- Wheel of a trolley that rolls on the painted steel faces inside a crane rail.
- Rail, from its mid-plane: running face from 11 to 41.3 mm, where the side wall stands. Clear height 90 mm.
- Bearing: sealed, 15 x 35 x 11 mm, its inner side 21 mm from the mid-plane. It has to stay in place in damp air too.
- A snap-in cap closes the outer side: rim 37.6 mm across and 1.5 thick, barb 35.6 across, which catches 1.7 mm below the rim. A screwdriver must be able to lever it out.
- Load: 710 N on average, about 910 N on the motor's side. About 160 rpm at 40 m/min.
- -15 to +40 °C.
- We need 6,000 a year. We have a machine shop; our moulding machine cannot make walls over 6 mm.

Polyamide rolls quietly and is kind to the rail's paint. I want a stout wheel, with a rim 8 mm thick and a web of 7. Both are beyond the 6 mm that our moulding machine can do, so it is turned from cast PA6 tube. Tread and bearing seat are cut in one chucking and run true to each other.

At 80 mm the wheel leaves 10 mm under the rail's roof. Its 21 mm of width ends 39 mm from the mid-plane, 2.3 mm short of the side wall. The tread is crowned by about 0.4 mm, to keep the load off its edges.

The bore of 34.92 mm grips the 35 mm bearing. Damp polyamide swells and loses that grip, so the bearing is also shut in: by a 2 mm lip on the inner side, and by a snap ring in a 37.2 mm groove on the outer.

A second groove, 36 mm across, holds the cap's barb, and a 4 mm notch lets a screwdriver in at the edge of its rim. With a floor level with the seat under the rim, the blade would meet the rim's edge and could not get beneath it. So the notch goes 1.5 mm deeper, to 17 mm from the wheel's inner side, where it opens into the barb's groove; the barb still holds all round but for those 4 mm. The notch ends 21 mm from the axis and the rim at 18.8, which leaves 2.2 mm beside the rim and 1.5 under it for a blade 3 mm wide and 0.5 thick. Some dust can get in there too, but the bearing is sealed.

CAD program (build123d, mm):

```python
"""Running wheel. Too thick for the moulding machine, it is cut from cast polyamide, and its grooves have upright flanks.
z counts outward from the wheel's inner side, which lies 18 mm from the rail's mid-plane."""

from build123d import *

WHEEL_D = 80
WHEEL_W = 21
WHEEL_LIP, WHEEL_LIP_D, WHEEL_CAP_D, WHEEL_CAP_Z, WHEEL_NOTCH = 3, 30, 38, 18.5, 4
WHEEL_HUB_D, WHEEL_RIM_D, WHEEL_HUB_DROP = 51, 63, 1
WHEEL_GROOVE, WHEEL_COVE, WHEEL_EDGE = 7, 2, 3
WHEEL_BORE = 34.92
CAP_GROOVE = (36, 15, 2)
B6202 = (15, 35, 11)
GROOVE_36 = (37.2, 1.3)
ON = (Align.CENTER, Align.CENTER, Align.MIN)


def outline(*corners, on=Plane.XY, grown=0):
    """A sketch through corners (u, v) or (u, v, radius)."""
    points = [c[:2] for c in corners]
    clockwise = sum(a[0] * b[1] - a[1] * b[0] for a, b in zip(points, points[1:] + points[:1])) < 0
    with BuildSketch(on) as sketch:
        Polygon(*(points[::-1] if clockwise else points), align=None)
        for u, v, radius in (c for c in corners if len(c) == 3):
            fillet(sketch.vertices().sort_by_distance((u, v, 0))[0], radius)
        if grown:
            offset(amount=grown, kind=Kind.INTERSECTION)
    return sketch.sketch


def half_section(*corners):
    """The half section (r, z) of a round piece."""
    return outline(*corners, on=Plane.XZ)


def wheel_profiles():
    """The crowned tread and the stepped bore, from the cap's side."""
    r, w, cap, seat = WHEEL_D / 2, WHEEL_W, WHEEL_CAP_D / 2, WHEEL_BORE / 2
    return ([(r - 5, w), (r - 0.5, w, 3), (r, w / 2, 60), (r - 0.5, 0, 3), (r - 5, 0)],
            [(cap, w - WHEEL_HUB_DROP), (cap, WHEEL_CAP_Z), (seat, WHEEL_CAP_Z), (seat, WHEEL_LIP), (WHEEL_LIP_D / 2, WHEEL_LIP), (WHEEL_LIP_D / 2, WHEEL_HUB_DROP)])


(tread, bore), hub, rim = wheel_profiles(), WHEEL_HUB_D / 2, WHEEL_RIM_D / 2
groove = [(rim, 0, WHEEL_EDGE), (rim, WHEEL_GROOVE, WHEEL_COVE), (hub, WHEEL_GROOVE, WHEEL_COVE), (hub, WHEEL_HUB_DROP, WHEEL_EDGE)]
with BuildPart() as wheel:
    revolve(half_section(*tread, *groove, *bore[::-1], *[(r, WHEEL_W - z, radius) for r, z, radius in groove[::-1]]), Axis.Z)
    with Locations((0, 0, CAP_GROOVE[1])):
        Cylinder(CAP_GROOVE[0] / 2, CAP_GROOVE[2], align=ON, mode=Mode.SUBTRACT)
    with Locations((0, 0, WHEEL_LIP + B6202[2])):  # damp polyamide loses its grip, so a ring shuts the bearing in
        Cylinder(GROOVE_36[0] / 2, GROOVE_36[1], align=ON, mode=Mode.SUBTRACT)
    with BuildSketch(Plane((WHEEL_CAP_D / 2 - 1, 0, sum(CAP_GROOVE[1:])))):
        SlotCenterToCenter(2, WHEEL_NOTCH)  # notch to lever the cap out; it goes down to the barb's groove, so that a blade gets under the rim
    extrude(amount=WHEEL_W - sum(CAP_GROOVE[1:]), mode=Mode.SUBTRACT)

result = wheel.part
```
